- Carries a vacuum pump's rotor at 30,000 rpm in magnetic bearings; 0.19 N m; 54 N with the rotor.
- Depths run down from the rotor's seat at the top.
- Rotor: aluminium, centred by a boss 16.02 mm across and 6 mm long. Six M6 screws at radius 14 mm, at 5°, 60°, 120°, 180°, 240° and 300°.
- Touchdown bearings: bore 40 mm at 5 to 12 mm, bore 17 mm at 155.5 to 169.5 mm. Land after 0.1 mm radially and 0.2 mm axially.
- Pushed on from below, in this order: lamination pack (17 to 51), collar (to 69), two-pole magnet of bore 28.04 mm (to 99), collar (to 117), pack (to 151). Packs and collars are shrunk on, with bores made to suit.
- A position sensor of bore 40 mm starts at 17 mm.
- Thrust disc of bore 12.02 mm, on a shim whose top is at 169.2 mm, with an M12×1 nut down to 190.4 mm. Pull up to an estimated 810 N.
- No lubricant. 400 a year.

Everything on this shaft must run true to two journals, so it is turned in one piece, ground and then nickel-plated. The plating gives a hard skin for dry landings, and 42CrMo4 is magnetic: the two-pole magnet sends its flux across the shaft.

- **Seats step down one way.** The upper pack and collar sit on 28.5 mm, the rest on 28 mm. The upper parts slide loosely over the lower seat and grip only at the end.
- **Journals:** 39.8 and 16.8 mm, which gives 0.1 mm all round. The upper one stops 2 mm above the sensor, so it stays out when the shaft drops.
- **Axial stop:** a 21 mm shoulder stands 0.2 mm above the lower bearings and lands on their inner ring.
- **Rotor socket:** 16 mm bore, 7 mm deep, so the boss doesn't bottom. The aluminium boss sits inside the steel, and heat and speed tighten it.
- **Stud:** M12×1 has a 91 mm² core, so 810 N adds 9 MPa to the nut's tension.

CAD program (FreeCAD, mm):

```python
"""Shaft. z runs up from the floor under the pump; the rotor's seat, from which depths are measured, is at z = 241."""

import FreeCAD as App
import Part
from FreeCAD import Vector
from math import cos, radians, sin, tan

METRIC = {3: (0.5, 5.5, 2.5, 3.4), 4: (0.7, 7, 3, 4.5), 5: (0.8, 8.5, 4, 5.5), 6: (1, 10, 5, 6.6), 8: (1.25, 13, 6, 9)}
edge = 0.8
hub_seat_z = 241
rotor_thread_depth = 10
boss_r = 8
boss_h = 6
rotor_screw_r, rotor_screw_angles = 14, (5, 60, 120, 180, 240, 300)  # one is offset, so the rotor only goes back on as it was balanced
column_foot_z = 86
motor_h = 28
motor_z = 143
seat_r = 14
upper_seat_r = 14.25
pack_r = 19.5
pack_h = 34
magnet_h = 30
collar_h = 18
touch_gap = 0.1
touch_end_gap = 0.2
journal_relief = 2  # keeps the upper journal out of the sensor when the shaft drops
magnet_z = motor_z + (motor_h - magnet_h) / 2
collar_z = (magnet_z + magnet_h, magnet_z - collar_h)
pack_z = (collar_z[0] + collar_h, collar_z[1] - pack_h)
upper_bearing, lower_bearing, bearing_h = (20, 26), (8.5, 15), 7  # radii of sizes 6808 and 6903, and their width
shim_t = 0.5
lower_bearing_z, abutment_r = column_foot_z - shim_t - 2 * bearing_h, 10.5
disc_z = 62.6
stud_d = 12
nut_h = 12


def polar(r, angle, z=0):
    return Vector(r * cos(radians(angle)), r * sin(radians(angle)), z)


def rotor_screws(z):
    return [polar(rotor_screw_r, angle, z) for angle in rotor_screw_angles]


def turned(section):
    points = [Vector(r, 0, z) for r, z in section]
    profile = Part.Face(Part.makePolygon(points + points[:1]))
    return profile.revolve(Vector(0, 0, 0), Vector(0, 0, 1), 360)


def tapped(d, depth):
    """The room of a blind tapped hole below z = 0, drilled three pitches past its thread."""
    pitch = METRIC[d][0]
    core, drilled = (d - pitch) / 2, depth + 3 * pitch
    return turned([(0, 0), (d / 2, 0), (d / 2, -depth), (core, -depth), (core, -drilled), (0, -drilled - core * tan(radians(20)))])


boss_z = hub_seat_z - boss_h
upper_journal_r, lower_journal_r = upper_bearing[0] - touch_gap, lower_bearing[0] - touch_gap
shaft_end_z, disc_hub_z, landing_z = disc_z - nut_h, lower_bearing_z - touch_end_gap, lower_bearing_z + 2 * bearing_h + touch_end_gap
stud_z, head_z = disc_hub_z + shim_t, pack_z[0] + pack_h
shaft_tail = [(stud_d / 2 - edge, shaft_end_z), (stud_d / 2, shaft_end_z + edge), (stud_d / 2, stud_z),
              (lower_journal_r, stud_z), (lower_journal_r, landing_z), (abutment_r, landing_z), (abutment_r, pack_z[1])]
shaft_seats = [(seat_r - 0.25, pack_z[1]), (seat_r, pack_z[1] + 1), (seat_r, collar_z[0]), (upper_seat_r, collar_z[0] + 1), (upper_seat_r, head_z)]
shaft_head = [(pack_r - 0.5, head_z), (pack_r - 0.5, head_z + journal_relief), (upper_journal_r, head_z + journal_relief),
              (upper_journal_r, hub_seat_z)]
shaft_socket = [(boss_r + 0.3, hub_seat_z), (boss_r, hub_seat_z - 0.5), (boss_r, boss_z - 1)]

shaft = turned([(0, shaft_end_z)] + shaft_tail + shaft_seats + shaft_head + shaft_socket + [(0, shaft_socket[-1][1])])
screw_hole = tapped(6, rotor_thread_depth)
for position in rotor_screws(hub_seat_z):
    shaft = shaft.cut(screw_hole.translated(position))

result = shaft
Part.show(result)
```
